Two gas-cleaning columns take turns, and this part collects the gas from whichever one is working and passes it to a hose toward the blower, at about 88 m³/h. The columns' outlet valves end in two joints that face right, level with each other and 350 apart; each joint's weld flange, for tube of 40 outside and 36 bore, takes up 22. Midway between them the hose's joint also faces right, 157 further out, and its branch and flange reach 64 back to the axis of the pipe they are welded to; a cooler begins 189 to the right of the valve joints, nothing may narrow the flow below 35, the pressure is close to that of the room, and 60 are needed a year.

Two valves side by side and one hose between them suggest a U with a branch in its back. Either column then has the same way to the blower, and changing over needs no valve in this pipe.

The hose's joint puts the U's back 93 from the valve joints. Of that, the flange takes 22 and the bend 60, so 11 of straight tube remain for the flange's weld. The back's outer side stays 76 short of the cooler.

Between the bends 230 of the back are straight. The branch sits in the middle, on round tube, with 95 free on each side. It opens through a hole of 35.5, so the joint is hardly narrower than the tube's bore of 36.

Tube 40 x 2 of 304, about 620 long, is bent twice on a mandrel to a radius of 60, trimmed and then drilled. The bender's clamp can't hold on 11 of straight tube, so each end starts with 100 and is cut back to 11 after bending; about 440 remain along the axis. Elbows would add a weld at each end of both bends, every one of which would have to be gas-tight.

The model, in FreeCAD:

```python
"""Outlet manifold."""

import FreeCAD as App
import Part
from FreeCAD import Vector

RIGHT = Vector(1, 0, 0)
BACK = Vector(0, 1, 0)
UP = Vector(0, 0, 1)
COLUMN_YS = (125, 475)
COLUMN_PORT = 60
VALVES_X = 755
VALVE_A = 65
KF = {40: (55, 41.2, 40, 36, 70)}
KF_WEB = 3.9
KF_SHORT = 20
KF_END = KF_SHORT + KF_WEB / 2  # from a joint's middle to the tube
BEND_R = {40: 60}
BRANCH_HOLE = 35.5  # the hole keeps the loop's bore
VALVE_REACH = VALVE_A + KF_WEB / 2
OUTLET_X = 915
OUTLET_YS = [y + COLUMN_PORT for y in COLUMN_YS]

size = 40
d, bore = KF[size][2], KF[size][3]
radius = BEND_R[size]
reach = OUTLET_X - (VALVES_X + VALVE_REACH + KF_END)
span = OUTLET_YS[1] - OUTLET_YS[0]
leg = reach - radius


def bent_rod(d):
    """Rod bent to the U. Its front end is at the origin, 22 to the right of the front valve's joint; x runs right and y back."""
    first_leg = Part.makeCylinder(d / 2, leg, Vector(0, 0, 0), RIGHT)
    middle = Part.makeCylinder(d / 2, span - 2 * radius, Vector(reach, radius, 0), BACK)
    last_leg = Part.makeCylinder(d / 2, leg, Vector(0, span, 0), RIGHT)

    first_disc = Part.Face(Part.Wire(Part.makeCircle(d / 2, Vector(leg, 0, 0), RIGHT)))
    first_bend = first_disc.revolve(Vector(leg, radius, 0), UP, 90)
    last_disc = Part.Face(Part.Wire(Part.makeCircle(d / 2, Vector(reach, span - radius, 0), BACK)))
    last_bend = last_disc.revolve(Vector(leg, span - radius, 0), UP, 90)

    return first_leg.multiFuse([first_bend, middle, last_bend, last_leg]).removeSplitter()


tube = bent_rod(d).cut(bent_rod(bore))
tap = Part.makeCylinder(BRANCH_HOLE / 2, d, Vector(reach, span / 2, 0), RIGHT)

result = tube.cut(tap).removeSplitter()
Part.show(result)
```
